Please design the anticlockwise propeller (seen from above) for a guarded drone; 3,000 a year.

It hangs under the motor and pushes the craft up. Datum is the motor's seat, heights downward. The seat is 12 mm across, with a 1.5 mm pilot 4 mm long and two M2 threads 5 mm apart. The M2x8 screws come from below and should enter the threads by 3 mm; their heads are 3.8 mm across.

The propeller is of the 3.5-inch class. A guard surrounds it from 0.3 mm above datum to 9.7 mm below, narrowest at a radius of 45.8 mm. Blades must stay between those heights, clear of the motor above.

Aim for 8 N at 36,000 rpm with 0.09 N m at most. If it is moulded, our shop can't fill an edge under 0.8 mm.

Three blades, 89 mm across, fit the throat with at least 1.3 mm to spare. The pitch is close to 3 inches from a radius of 30 mm outward. The sections are cambered with a round nose. The trailing edge is at least about 0.95 mm high. The blade slopes, so square to its face the edge is about 0.85 mm thick at a radius of 30 mm, which the shop can fill. An edge only 0.8 mm high would be about 0.72 mm thick there: 0.08 mm too thin.

Polycarbonate is tough enough for knocks and suits moulding at this number. A bar of constant section would see 17 MPa from spinning (½ρω²R²). The blades thicken from 1.2 mm at the tip to over 3 mm at the root, so they see less; bending from thrust comes on top. Yield is about 62 MPa. Thrust and torque need a test.

The hub is 13 mm across and 6.5 mm deep. A recess of 1.5 mm sinks most of each screw head and leaves a 5 mm floor, which gives the 3 mm of thread. Two cored pockets thin the hub. The gate is on the axis, for even filling, and is drilled out so that no stub stands on the seat.

CAD program (FreeCAD, mm):

```python
"""Propeller CCW. z = 0 on the motor's seat and z points up, so the brief's heights below the seat are negative here."""

import math
import FreeCAD as App
import Part
from FreeCAD import Vector

M2_HOLE = 2.2
PILOT_D = 1.5
PROP_D, BLADES, HUB_D, HUB_H, PROP_PCD = 89, 3, 13, 6.5, 5
HUB_RECESS_D, HUB_RECESS, HUB_POCKET_D, HUB_POCKET_Y = 9.6, 1.5, 2.8, 3.5
HUB_DRAFT, GATE_D, GATE_T = 0.6, 1.8, 0.8  # the gate closes the mouth of the bore and is drilled out
CAMBER, BLADE_TAIL = 0.04, 0.95  # a share of the chord; the least height of the trailing edge, along z and not square to the blade's face
BLADE = [(3, -4.4, -4.8, 3.2, -3.2, 4.6), (9, -2.6, -5.5, 9, -1.5, 3.1), (15, -1.7, -5.8, 12.5, -0.8, 2.4), (22, -1.8, -6, 12.6, -0.6, 1.7),
         (30, -2.6, -5.9, 10.4, -0.9, 1.3), (38, -4, -5.5, 7.3, -1.9, 1.2), (46, -5.7, -5.3, 3.7, -2.9, 1.2)]
ORIGIN, Z = Vector(0, 0, 0), Vector(0, 0, 1)


def blade_curve(row, side):
    """From the nose to the tail of an aerofoil: its back (side 1) or its face (-1)."""
    x, ty, tz, ly, lz, thick = row
    chord, rise = ly - ty, side * thick * math.hypot(1, (lz - tz) / (ly - ty))
    poles = ((0, 0), (0, 0.6 * rise), (0.25, 0.5 * rise + 1.9 * CAMBER * chord), (0.8, 0.46 * rise + 0.9 * CAMBER * chord), (1, side * max(BLADE_TAIL, thick / 2 - 0.1) / 2))
    curve = Part.BezierCurve()
    curve.setPoles([Vector(x, ly - s * chord, lz + s * (tz - lz) + up) for s, up in poles])
    return curve.toShape()


def blade_section(row):
    back, face = (blade_curve(row, side) for side in (1, -1))
    tail = Part.makeLine(back.valueAt(back.LastParameter), face.valueAt(face.LastParameter))
    return Part.Wire([back, tail, face])


def propeller_blank():
    blade = Part.makeLoft([blade_section(row) for row in BLADE], True, False, False, 8)
    tip = Part.makeCylinder(PROP_D / 2, 4 * HUB_H, Vector(0, 0, -2 * HUB_H)).rotated(ORIGIN, Z, 180)
    blade = blade.common(tip)
    hub = Part.makeCone(HUB_D / 2, HUB_D / 2 - HUB_H * math.tan(math.radians(HUB_DRAFT)), HUB_H, Vector(0, 0, -HUB_H))
    hub = hub.rotated(ORIGIN, Z, -45)
    return hub.multiFuse([blade.rotated(ORIGIN, Z, k * 360 / BLADES) for k in range(BLADES)]).removeSplitter()


def hub_openings():
    """What is cored from the motor's side; and from the other, the recess for the screw heads and the bore up to the gate."""
    floor = HUB_RECESS - HUB_H
    pocket = -floor - 1.4
    openings = []
    for side in (1, -1):
        openings.append(Part.makeCylinder(M2_HOLE / 2, -floor, Vector(side * PROP_PCD / 2, 0, floor)))
        openings.append(Part.makeCone(HUB_POCKET_D / 2 - 0.1, HUB_POCKET_D / 2, pocket, Vector(0, side * HUB_POCKET_Y, -pocket)))
    bore = PILOT_D / 2 + 0.02
    openings.append(Part.makeCone(HUB_RECESS_D / 2 + 0.05, HUB_RECESS_D / 2, HUB_RECESS, Vector(0, 0, -HUB_H)))
    openings.append(Part.makeCone(bore + 0.05, bore, -floor - GATE_T, Vector(0, 0, floor)))
    return openings


prop = propeller_blank()
for opening in hub_openings():
    prop = prop.cut(opening)
prop = prop.cut(Part.makeCylinder(GATE_D / 2, GATE_T, Vector(0, 0, -GATE_T)))

result = prop.removeSplitter()
Part.show(result)
```
